- One of two legs that reach forward round a steel drum, from a truck's mast to a front wheel. 6,000 a year; left and right may be the same piece.
- Datum: mast axis, at the top of the deck plate; x rearward, y sideways.
- Mast side face: y = 30. The leg meets it near x = -8 and rests on the deck, which reaches out to y = 50.
- Wheel fork: centred at (-404, 350), 64 long and 58 wide inside. The underside of its top is 32 above the deck's face, and the wheel's top is 10 below that face.
- Drum to clear: 590 diameter, centred at (-346, 0).
- A separate brace holds the wheel's upward load. That leaves a pull of 1.4 kN between mast and fork, and a side thrust of 350 N at the floor, 206 below the leg's centre.
- Yard use, wet. A ribbed plastic plug, pressed in after painting, closes the tube's front end.

The leg has to go round the drum, fill the 32 mm between deck and fork top, and end square on the mast. Round tube 32 x 3 does this with one bend: 50 mm straight under the fork, then an arc of 390 mm radius. The arc clears the drum by about 12 mm. At twelve diameters the radius rolls easily without flattening the tube.

The arc stands 88 mm off the line from mast to fork, so the pull bends it by 123 N·m, or 68 MPa over 1,815 mm³. The side thrust adds 139 N·m in plan and 72 from its height, together 86 MPa at the root. S355 leaves ample reserve for knocks.

The rear end is faced flat at y = 30 so that it lies on the mast for welding. The shape is symmetrical about its own plane, so turning it over makes the other side. It is powder coated with the frame.

The model, in FreeCAD:

```python
"""Leg. x and y are measured from the mast's axis; z = 0 is the tube's centre line, 16 mm above the top of the deck plate."""

import FreeCAD as App
import Part
from FreeCAD import Vector

MAST = 60
LEG_D, LEG_WALL, LEG_R, LEG_X, LEG_Y, LEG_FEED, LEG_BEND = 32, 3, 390, -390, 340, 50, 79

start = Vector(LEG_X - LEG_FEED, LEG_Y, 0)
feed = Vector(LEG_FEED, 0, 0)
outer = Part.Face(Part.Wire(Part.makeCircle(LEG_D / 2, start, Vector(1, 0, 0))))
inner = Part.Face(Part.Wire(Part.makeCircle(LEG_D / 2 - LEG_WALL, start, Vector(1, 0, 0))))
ring = outer.cut(inner).Faces[0]

straight = ring.extrude(feed)
bend = ring.translated(feed).revolve(
    Vector(LEG_X, LEG_Y - LEG_R, 0), Vector(0, 0, -1), LEG_BEND
)
piece = straight.fuse(bend)

# the rear end is cut flat at the side of the mast
below = Part.makeBox(
    2 * LEG_D, LEG_D, 2 * LEG_D, Vector(-LEG_D, MAST / 2 - LEG_D, -LEG_D)
)

result = piece.cut(below)
Part.show(result)
```
